Between a robot arm's elbow casting and its wrist runs a link that also shelters the wires, and 500 are needed a year. Measured from the casting's 102 mm shoulder toward the wrist, the casting offers an 85 mm bore from its seat at -4 mm to its mouth at 13 mm, ten M4 screws pointing inward at 5.5 mm, and a 3 mm dowel in the seat, 39.5 mm off the axis and midway between two screws; a rubber band round the casting's neck, 102 mm across and reaching from 0 to 13.2 mm, covers the screws; the wrist's insert has its shoulder at 252.8 mm and a plug 75.95 mm across that reaches 25 mm back, with two 3 mm cross pins at 240.8 mm, 135 degrees either side of the dowel. The elbow drive can bend the link with 217 N m, and the outside should run from 102 mm at the elbow to 80 mm at the wrist, in a hall with dust and splashes.

I turn the link in one piece from seamless 6061 tube, jig-drill it and anodise it. The bore is a plain 73 mm, opened to 76 mm for the last 25 mm, where the insert is bonded with a 0.05 mm gap on the diameter.

With 80 mm outside, the wall is 3.5 mm and 217 N m gives 217,000 / 15,400 = 14 MPa. Over the insert the wall is only 2 mm: 23 MPa, even if the insert carried nothing and before the pin holes' local rise. That is low for this alloy.

The elbow end is a spigot of 84.96 mm, a sliding fit in the casting. Its 6 mm wall takes the M4 threads directly, and the dowel hole. A 102 mm rim stops 0.2 mm short of the casting's mouth, so the spigot always lands on its seat. The rubber band covers that gap along with the screws, and the adhesive closes the wrist end. From the rim a cone 11 mm long runs down to the tube, with a 3 mm radius at its root.

The part in CadQuery (millimetres):

```python
"""Forearm tube."""

import math
import cadquery as cq

FOREARM = 383
SLIP = 0.04  # off a spigot's diameter
LEAD = 0.5  # lead-in chamfer
EDGE = 0.3  # broken edge
DRILL_POINT = 0.3  # height of a drill's cone, in diameters
SUNK_HEAD_D = 8.96  # ISO 10642, M4
DOWEL_LENGTH = 8
DOWEL_SET = 5
DOWEL_TIGHT, DOWEL_FREE = 2.99, 3.02  # reamed holes
NECK_LAP = 3  # a neck runs this far under the next housing's skirt

# the wrist's joint
SMALL_BAND, SMALL_TUBE_PORT = 8, 51
SMALL_NECK = SMALL_BAND + NECK_LAP

FLARE_RIM = 4
FORE_TUBE_D, FORE_FLARE, FLARE_ROOT = 80, 11, 3
FORE_TUBE_BORE = 73
TUBE_GAP = 0.2
PLUG_D = 76
PLUG_LENGTH = 25
CROSS_PIN_Z, CROSS_PIN_ANGLES = 12, (135, 225)  # the pins clock and lock the wrist's insert

# the elbow's coupling
ELBOW_D, ELBOW_BAND, ELBOW_BORE = 102, 10, 85
ELBOW_SEAT = 4  # depth of the spigot's seat behind the shoulder
ELBOW_DOWEL_R = 39.5
ELBOW_SCREW_D, ELBOW_SCREW_COUNT = 4, 10
ELBOW_NECK = ELBOW_BAND + NECK_LAP
ELBOW_REACH = 68
FORE_SPAN = FOREARM - ELBOW_REACH - SMALL_TUBE_PORT


def chamfered(*corners):
    """A closed outline from corners (r, z) and (r, z, chamfer)."""
    points = []
    for before, corner, after in zip(corners[-1:] + corners, corners, corners[1:] + corners):
        if len(corner) == 2:
            points.append(corner)
            continue
        for other in (before, after):
            share = corner[2] / math.dist(corner[:2], other[:2])
            points.append(tuple(a + (b - a) * share for a, b in zip(corner[:2], other)))
    return points


def revolved(points):
    return cq.Workplane("XZ").polyline(points).close().revolve(360, (0, 0), (0, 1))


spigot_r = (ELBOW_BORE - SLIP) / 2
rim = ELBOW_NECK + TUBE_GAP
flare_end = rim + FLARE_RIM + FORE_FLARE
end = FORE_SPAN - SMALL_NECK - TUBE_GAP

# From the bore over the spigot and the rim to the tube.
part = revolved(chamfered(
    (FORE_TUBE_BORE / 2, -ELBOW_SEAT, LEAD),
    (spigot_r, -ELBOW_SEAT, LEAD),
    (spigot_r, rim),
    (ELBOW_D / 2, rim, LEAD),
    (ELBOW_D / 2, rim + FLARE_RIM),
    (FORE_TUBE_D / 2, flare_end),
    (FORE_TUBE_D / 2, end, EDGE),
    (PLUG_D / 2, end, LEAD),
    (PLUG_D / 2, end - PLUG_LENGTH),
    (FORE_TUBE_BORE / 2, end - PLUG_LENGTH),
))
part = part.edges(cq.selectors.NearestToPointSelector((0, 0, flare_end))).fillet(FLARE_ROOT)

# The tapped screw holes and the dowel hole of a spigot.
screw_hole = (
    cq.Workplane("YZ", origin=(FORE_TUBE_BORE / 2 - 0.5, 0, ELBOW_BAND - SUNK_HEAD_D / 2))
    .circle(ELBOW_SCREW_D / 2)
    .extrude((ELBOW_BORE - FORE_TUBE_BORE) / 2 + 1)
)
for i in range(ELBOW_SCREW_COUNT):
    part = part.cut(screw_hole.rotate((0, 0, 0), (0, 0, 1), 360 * (i + 0.5) / ELBOW_SCREW_COUNT))

dowel_depth = DOWEL_SET + 1
dowel_hole = revolved([
    (0, 0),
    (DOWEL_TIGHT / 2, 0),
    (DOWEL_TIGHT / 2, dowel_depth),
    (0, dowel_depth + DRILL_POINT * DOWEL_TIGHT),
])
part = part.cut(dowel_hole.translate((-ELBOW_DOWEL_R, 0, -ELBOW_SEAT)))

# The cross pins of the wrist's insert; their angles are seen from the far end.
cross_pin = (
    cq.Workplane("YZ", origin=(PLUG_D / 2, 0, end - CROSS_PIN_Z))
    .circle(DOWEL_FREE / 2)
    .extrude(DOWEL_LENGTH / 2, both=True)
)
for angle in CROSS_PIN_ANGLES:
    part = part.cut(cross_pin.rotate((0, 0, 0), (0, 0, 1), 180 - angle))

result = part
```
